- Closes the lower end of a siphon's pump barrel, houses its inlet valve and carries a sediment cup.
- Datum: the barrel's lower end, z = 0, up positive.
- Barrel: acrylic, 21 mm outside, 18 mm bore; permanent, leak-tight joint.
- Under the barrel's end lies a loose ring, 19.4 mm across and 1.3 mm thick.
- Valve body: ball face of 5.5 mm radius, centred at z = −10.2 when shut. Its fins span a 12.3 mm circle, and it lifts 3.5 mm to the ring.
- Cup: rim at z = −5.5, bore 19.5 mm. An inward bead, 18.8 mm across, sits at z = −7.1. Inside is a conical ledge, radius 6.5 at z = −18.9 to 9.6 at z = −17. The cup pulls off by hand.
- Liquid enters over the cup's rim and needs a passage of at least 1.5 mm.
- Must pass a 26 mm neck.
- 1.2 bar above the shut valve; 50,000 a year.

The joint to acrylic must not leak, so the foot is ABS, cemented. It is 24 mm across and leaves 1 mm a side in the neck. Its socket is 8 mm deep, closing to 20.96 mm at the floor. A 19.6 × 1.3 mm recess below takes the loose ring flush.

The valve chamber narrows from 13 to 12.7 mm and ends in a 45 degree seat above a 7 mm throat. The ball face touches the cone on a 7.8 mm circle. One core forms socket, chamber and seat, so no seam crosses that circle.

The neck is 15.5 mm outside at the height of the cup's bead, which leaves 1.65 mm between them. Three thin ribs bridge this passage. Their lower ends stand on the cup's ledge and set its height; their barbs overlap the bead by 0.3 mm. Slides in the injection mould form the barbs.

The part in CadQuery (millimetres):

```python
"""Foot. Socket for the barrel, valve chamber with its seat, and three barbed ribs that carry the cap."""

from math import radians, tan
import cadquery as cq

DRAFT_ANGLE = 0.6  # on bores and walls, a side
DRAFT = tan(radians(DRAFT_ANGLE))
INSIDE_R = 0.8  # in moulded corners
SOCKET_GRIP = 0.02  # a side: each cement socket closes on its tube at the floor
BARREL_D = 21
FOOT_D, FOOT_H = 24, 11
FOOT_SOCKET = 8
NECK_D, NECK_WALL, NECK_END = 15.6, 1.3, -15.5
THROAT_D, THROAT_Z = 7, -14.5  # lower edge of the 45 degree seat
RIBS, RIB_T, RIB_PLAY, RIB_LEAD = 3, 1.2, 0.05, 0.6
RETAINER_D = 19.4
RETAINER_T = 1.3
RETAINER_PLAY = 0.1
CAP_D = 21.5
CAP_H = 16.5
INLET_GAP = 2.5
CAP_WALL = 1
LEDGE_R, LEDGE_Z, LEDGE_TOP = 6.5, 3.1, 5  # the cone that the foot's ribs stand on
CAP_BEAD = 0.35
CAP_BEAD_Z = 14.9
CAP_RAMP = 1.2
FOOT_Z = CAP_H + INLET_GAP + FOOT_H - FOOT_SOCKET
CHAMBER_R = NECK_D / 2 - NECK_WALL
SEAT_R = CHAMBER_R + DRAFT * THROAT_Z  # where the seat meets the chamber's wall


def socket(tube_d, floor, mouth):
    """Wall of a drafted cement socket as (r, z), from its floor to its mouth."""
    r = tube_d / 2 - SOCKET_GRIP
    return [(r, floor), (r + DRAFT * abs(mouth - floor), mouth)]


def cap_bore(z):
    """Inside radius of the sediment cap at height z over the cap's underside, which lies FOOT_Z below the barrel's end; LEDGE_Z and CAP_BEAD_Z count from there too."""
    return CAP_D / 2 - CAP_WALL - DRAFT * (CAP_H - z)


def rib_edge():
    """Outer edge (r, z) of the foot's ribs, upward from the barb: relieved for the cap's bead."""
    barb_z = CAP_BEAD_Z - CAP_RAMP
    relief = cap_bore(CAP_BEAD_Z) - CAP_BEAD - RIB_PLAY
    return [(cap_bore(barb_z) - RIB_PLAY, barb_z - FOOT_Z), (relief, CAP_BEAD_Z - FOOT_Z), (relief, FOOT_SOCKET - FOOT_H + 0.5)]


under = FOOT_SOCKET - FOOT_H
seat_top, recess_r = THROAT_Z + SEAT_R - THROAT_D / 2, RETAINER_D / 2 + RETAINER_PLAY
tip_r = THROAT_D / 2 + NECK_WALL
rib_end, rib_tip = LEDGE_Z - FOOT_Z, cap_bore(LEDGE_TOP) - RIB_LEAD
ledge_slope = (LEDGE_TOP - LEDGE_Z) / (cap_bore(LEDGE_TOP) - LEDGE_R)

foot = (
    cq.Workplane("XZ")
    .polyline([
        (THROAT_D / 2, NECK_END), (tip_r, NECK_END), (SEAT_R + NECK_WALL, NECK_END + 3), (NECK_D / 2, under),
        (FOOT_D / 2 - DRAFT * FOOT_H, under), (FOOT_D / 2, FOOT_SOCKET), *socket(BARREL_D, 0, FOOT_SOCKET)[::-1],
        (recess_r, 0), (recess_r, -RETAINER_T), (CHAMBER_R, -RETAINER_T),
        (SEAT_R, seat_top), (THROAT_D / 2, THROAT_Z),
    ])
    .close()
    .revolve(360, (0, 0, 0), (0, 1, 0))
    .edges("%CIRCLE")
    .filter(lambda e: abs(e.Center().z - under) < 0.1)
    .fillet(INSIDE_R)
)

rib_section = (
    cq.Workplane("YZ")
    .polyline([
        (-RIB_T / 2, rib_end), (RIB_T / 2, rib_end),
        (RIB_T / 2 - DRAFT * rib_end, 0), (-RIB_T / 2 + DRAFT * rib_end, 0),
    ])
    .close()
    .extrude(FOOT_D / 2)
)
rib = (
    cq.Workplane("XZ")
    .polyline([
        (CHAMBER_R + 0.5, under + 0.5), (CHAMBER_R + 0.5, seat_top - 1), (tip_r, NECK_END + 0.5), (LEDGE_R, rib_end),
        (rib_tip, rib_end + ledge_slope * (rib_tip - LEDGE_R)),
        (cap_bore(LEDGE_TOP + CAP_RAMP) - RIB_PLAY, LEDGE_TOP + CAP_RAMP - FOOT_Z), *rib_edge(),
    ])
    .close()
    .revolve(360, (0, 0, 0), (0, 1, 0))
    .intersect(rib_section)
)
for i in range(RIBS):
    foot = foot.union(rib.rotate((0, 0, 0), (0, 0, 1), i * 360 / RIBS))

result = foot
```
